A laser distance sensor hangs under the tool beam of a pick-and-place machine and has to sit 14 mm below the beam's flat underside. The sensor is 50 mm wide, 65 mm long and 20 mm high, and weighs 110 g. Two M4 x 40 screws come up through it into threads in the beam's 8 mm floor. Measured from the sensor's centre, to the right and to the rear, they are at -15, -10 mm and 15, 25 mm. Two other screw heads lie in the beam 25.5 mm in front of that centre, in 8 mm counterbores that must stay uncovered. The beam moves with up to 8 m/s² in a clean room. Ten pieces a year.

This is a spacer, and two long screws clamp sensor, spacer and beam together. Of their 40 mm, 20 mm lies in the sensor and 14 mm in the spacer, which leaves 6 mm in the beam's floor. So the piece needs only two 4.5 mm clearance holes and no threads.

I mill it from aluminium bar, with both faces flat so that the sensor stays parallel to the beam. The force is only about 2 N, so the outline follows the screws: 44 x 49 mm, with 7 mm from each hole's centre to the edges. Its front edge lies 17 mm ahead of the sensor's centre and stops 4.5 mm short of the counterbores. The corners have a 4 mm radius, and the block is black anodised.

The model, in CadQuery:

```python
"""Laser mount."""

import cadquery as cq

CLEARANCE = {3: 3.4, 4: 4.5, 5: 5.5, 6: 6.6, 8: 9}
LASER_DROP = 14
LASER_HOLES = [(-15, -10), (15, 25)]

mount = (
    cq.Workplane("XY")
    .moveTo((-22 + 22) / 2, (-17 + 32) / 2)
    .rect(22 + 22, 32 + 17)
    .extrude(LASER_DROP)
    .edges("|Z")
    .fillet(4)
    .cut(
        cq.Workplane("XY")
        .pushPoints(LASER_HOLES)
        .circle(CLEARANCE[4] / 2)
        .extrude(LASER_DROP)
    )
)

result = mount
```
